- Keeps a seed hose off the warning beacon on a field robot's deck when it sags or is pushed over from the mast's side.
- Origin: the beacon's centre on the deck; x toward the mast, y forward.
- The beacon is 66 mm across and 80 mm high. Its 4 mm foot has two M5 screws at y ±40 mm, which also hold this piece down to the deck.
- Two 44 mm hoses run fore and aft overhead, at x 14 and 60 mm. Their undersides are about 100 and 97 mm above the deck.
- The mast's clamps begin at x 86 mm, and a tray's edge lies at y 49 mm.
- The engine's air cleaner, about 130 mm across, stands behind the beacon with its centre at x -42, y -160 mm. Its top is 117 mm above the deck.
- The light must stay visible from the front, the rear and the side away from the mast.
- Sideways push up to 100 N; sun, rain, dust.
- Ten a year.

The mast already hides the beacon on one side, so the guard can stand there and leave the other three sides open. One sheet does this with three bends: 4 mm 5052 aluminium, laser-cut, 94 mm long. The foot is bent last, over a gooseneck punch.

The view from the rear is still not met. The air cleaner stands 33 mm higher than the beacon and from straight behind hides about four fifths of the lens's width. No shape of this piece mends that: the robot needs a second beacon that shows to the rear before it runs.

The base lies under the beacon's foot and shares its two screws, through 5.5 mm holes at y ±40. With the base in place the beacon's top is 84 mm above the deck. The upright reaches 92 mm, about 5 mm under the hose at x 60. Alone it wouldn't do: pushed across at its running height, this hose passes over the edge, and once it has moved more than about 25 mm it can sag onto the lens. The hose at x 14 runs right above the lens, by 16 mm. So the sheet turns in over the lens as a roof, 4 mm clear of it, and a hose that sags rests on that. The roof's cut edges are rounded with a file, so that they don't score the hoses.

At x -20, 12 mm beyond the second hose, the sheet turns up into a lip. It reaches 136 mm, 14 mm above that hose's middle, and stops both hoses when they are pushed across. Roof and lip lie above the lens: from the front it shows whole up to about 5° above level, and at 15° the roof hides at most its top 9 mm. The beacon slides in under the roof from the side away from the mast, and a bent hex key reaches its screws.

The upright's inner face is at x 50, 17 mm from the lens, which leaves room for a cloth. A push of 100 N at the top of the lip bends the foot of the upright with 13.2 N·m, or 53 MPa over the 94 mm width. The roof's far edge then dips by about 3 mm, and stays clear of the lens.

The model, in build123d, is of the guard alone and still lacks the second beacon:

```python
"""Beacon guard."""

from build123d import *

SKIN = 4
PAD = 20
SKIN_R = 5
CLEAR = {3: 3.4, 4: 4.5, 5: 5.5, 6: 6.6, 8: 9, 10: 11, 12: 13.5}
SIDES = (1, -1)
BEACON_EARS = 40


def beside(line, distance):
    """The line that runs at a distance to the left of this one."""
    normals = [Vector(a[1] - b[1], b[0] - a[0]).normalized() for a, b in zip(line, line[1:])]
    shifts = [(m + n) / (1 + m.dot(n)) for m, n in zip(normals[:1] + normals, normals + normals[-1:])]
    return [(p[0] + distance * s.X, p[1] + distance * s.Y) for p, s in zip(line, shifts)]


def outline(plane, points, radius=0):
    """A polygon with rounded corners; a third number is that corner's own radius."""
    clockwise = sum(a[0] * b[1] - b[0] * a[1] for a, b in zip(points, points[1:] + points[:1])) < 0
    with BuildSketch(plane) as sketch:
        Polygon(*[p[:2] for p in (points[::-1] if clockwise else points)], align=None)
        for p in points:
            if r := (p[2] if len(p) > 2 else radius):
                fillet(sketch.vertices().sort_by_distance((p[0], p[1], 0))[0], r)
    return sketch.sketch


def folded(plane, line, thickness, radius):
    """The section of a bent sheet that lies to the left of the line; radius is that inside its bends."""
    lefts = [(b[0] - a[0]) * (c[1] - b[1]) > (b[1] - a[1]) * (c[0] - b[0]) for a, b, c in zip(line, line[1:], line[2:])]
    near = [0, *(radius + thickness * left for left in lefts), 0]
    far = [0, *(radius + thickness * (not left) for left in lefts), 0]
    return outline(plane, [(*p, r) for p, r in zip(line, near)] + [(*p, r) for p, r in zip(beside(line, thickness), far)][::-1])


def discs(plane, points, d):
    with BuildSketch(plane) as sketch:
        with Locations(*points):
            Circle(d / 2)
    return sketch.sketch


def cut(sketch, depth):
    """Cuts the sketch out, so deep to each side of its plane."""
    extrude(sketch, amount=depth, both=True, mode=Mode.SUBTRACT)


def holes(plane, points, d, depth=PAD):
    cut(discs(plane, points, d), depth)


with BuildPart() as guard:
    # Base, upright, a roof for hoses that sag, and a lip for those pushed across
    extrude(folded(Plane.XZ, [(-38, 0), (54, 0), (54, 92), (-20, 92), (-20, 136)], SKIN, SKIN_R), amount=47, both=True)
    holes(Plane.XY, [(0, s * BEACON_EARS) for s in SIDES], CLEAR[5])

result = guard.part
```
